Design the shaft that carries a direct-drive motor's rotor and a robot's 280 mm road wheel. Distances are from the leg's middle plane, outward positive.

- Bearings: 20 bore from -35 to -23; 30 bore from 45 to 58. The outer cap's face stands at 45.
- Rotor ring: 72 bore, 54 long, from -12 to 42.
- Wheel hub: 29 bore, seated on the shaft's end at 67, with four M6 on a 17 mm circle and a 4 mm dowel at 10.5 radius.
- Encoder magnet: 6 across, 3 thick, outer face at -36. Steel must keep clear of its poles.

The motor gives 23 N m at peak. The tyre's middle is at 48 and carries 450 N standing; allow 450 N sideways at the tread too. The hub must not work loose under reversing torque. Four are needed each year.

Bearing seats, rotor seat and hub pilot must run true to each other, so this is a turned part, in 42CrMo4, left bare.

A 72 mm drum carries the rotor, glued on, against a 76 mm shoulder, which ends 1 mm before the cap. Six 15 mm holes lighten the drum and leave 2 mm under the rotor.

The tyre's load falls between the bearings, so it hardly bends the shaft. The side force matters more: 450 N × 0.14 m = 63 N m, or 24 MPa in the 30 mm journal.

The hub sits on a short pilot and is drawn against the end face. With 10 kN in each screw, friction holds at least 40,000 × 0.15 × 0.0085 = 51 N m, over twice the motor's peak, so torque reversals don't move the joint.

At the inner end the magnet stands in a pocket 0.5 deep, at the bottom of a 12 mm recess that keeps steel away from its sides.

CAD program (FreeCAD, mm):

```python
"""Wheel shaft."""

import math
import FreeCAD as App
import Part
from FreeCAD import Vector

DOWELS = {4: 10, 6: 16}
BEARINGS = {"6907": (35, 55, 10), "6006": (30, 55, 13), "6905": (25, 42, 9), "6005": (25, 47, 12), "6203": (17, 40, 12), "6003": (17, 35, 10), "6906": (30, 47, 9), "6004": (20, 42, 12)}
MOTOR_STACK = 50
MOTOR_BORE = 72
MOTOR_Z = -10
MOTOR_END = MOTOR_Z + MOTOR_STACK
HOUSING_Z = (MOTOR_Z - 20, MOTOR_END + 9)
WHEEL_BEARINGS = (HOUSING_Z[0] - 5, MOTOR_END + 5)
HUB_PILOT, HUB_PLAY, SHAFT_END, HUB_SCREW_PCD, HUB_DOWEL_R = 29, 0.03, 67, 17, 10.5  # the hub is bolted to the end of the shaft
O, Z = Vector(0, 0, 0), Vector(0, 0, 1)


def polar(radius, degrees):
    return Vector(radius * math.cos(math.radians(degrees)), radius * math.sin(math.radians(degrees)), 0)


def turned(profile):
    """A turned piece from its half section (radius, z), revolved about z."""
    points = [Vector(r, 0, z) for r, z in profile]
    return Part.Face(Part.makePolygon(points + points[:1])).revolve(O, Z, 360)


PITCHES = {3: 0.5, 4: 0.7, 5: 0.8, 6: 1, 8: 1.25}
POINT = 0.5 / math.tan(math.radians(59))  # a drill's point, in diameters


def tapped(at, size, engaged):
    """A tapped hole, down from `at`."""
    pitch = PITCHES[size]
    core = round(size - pitch - 0.001, 1)
    threaded = round(engaged + 1.5 * pitch + 0.05, 1)
    depth = round(threaded + 1.5 * pitch + 0.2, 1)
    return turned([(0, 0), (size / 2, 0), (size / 2, -threaded), (core / 2, -threaded),
                   (core / 2, -depth), (0, -depth - POINT * core)]).translated(at)


def dowel_seat(at, d):
    """Half of the dowel is pressed in here."""
    lead, depth, pilot = 0.3, DOWELS[d] / 2, round(d - 0.3, 1)
    return turned([(0, 0), (d / 2 + lead, 0), (d / 2, -lead), (d / 2, -depth),
                   (pilot / 2, -depth), (0, -depth - POINT * pilot)]).translated(at)


def around(diameter, count, first=0):
    return [polar(diameter / 2, first + 360 * k / count) for k in range(count)]


HUB_START = WHEEL_BEARINGS[1] + BEARINGS["6006"][2]
HUB_SCREWS, HUB_DOWEL = around(HUB_SCREW_PCD, 4, 45), Vector(HUB_DOWEL_R, 0, SHAFT_END)
WHEEL_SHAFT_HOLES = [*(tapped(p + Z * SHAFT_END, 6, 13) for p in HUB_SCREWS), dowel_seat(HUB_DOWEL, 4),
                     Part.makeCylinder(6, 1.5, Z * WHEEL_BEARINGS[0]), Part.makeCylinder(6.1 / 2, 2, Z * WHEEL_BEARINGS[0]),  # the steel keeps clear of the magnet's poles
                     *(Part.makeCylinder(7.5, MOTOR_STACK + 6, p + Z * (MOTOR_Z - 2)) for p in around(53, 6))]

(inner, outer), rotor, pilot = WHEEL_BEARINGS, MOTOR_BORE / 2 - 0.02, (HUB_PILOT - HUB_PLAY) / 2
shaft = turned([(0, inner), (9.5, inner), (10, inner + 0.5), (10, inner + 12), (12.5, inner + 12), (12.5, MOTOR_Z - 2), (rotor - 0.5, MOTOR_Z - 2), (rotor, MOTOR_Z - 1.5), (rotor, MOTOR_END + 2), (38, MOTOR_END + 2), (38, MOTOR_END + 4),
                (18, MOTOR_END + 4), (18, outer), (15, outer), (15, HUB_START - 1), (pilot, HUB_START), (pilot, SHAFT_END - 0.5), (pilot - 0.5, SHAFT_END), (0, SHAFT_END)])
for hole in WHEEL_SHAFT_HOLES:
    shaft = shaft.cut(hole)

result = shaft
Part.show(result)
```
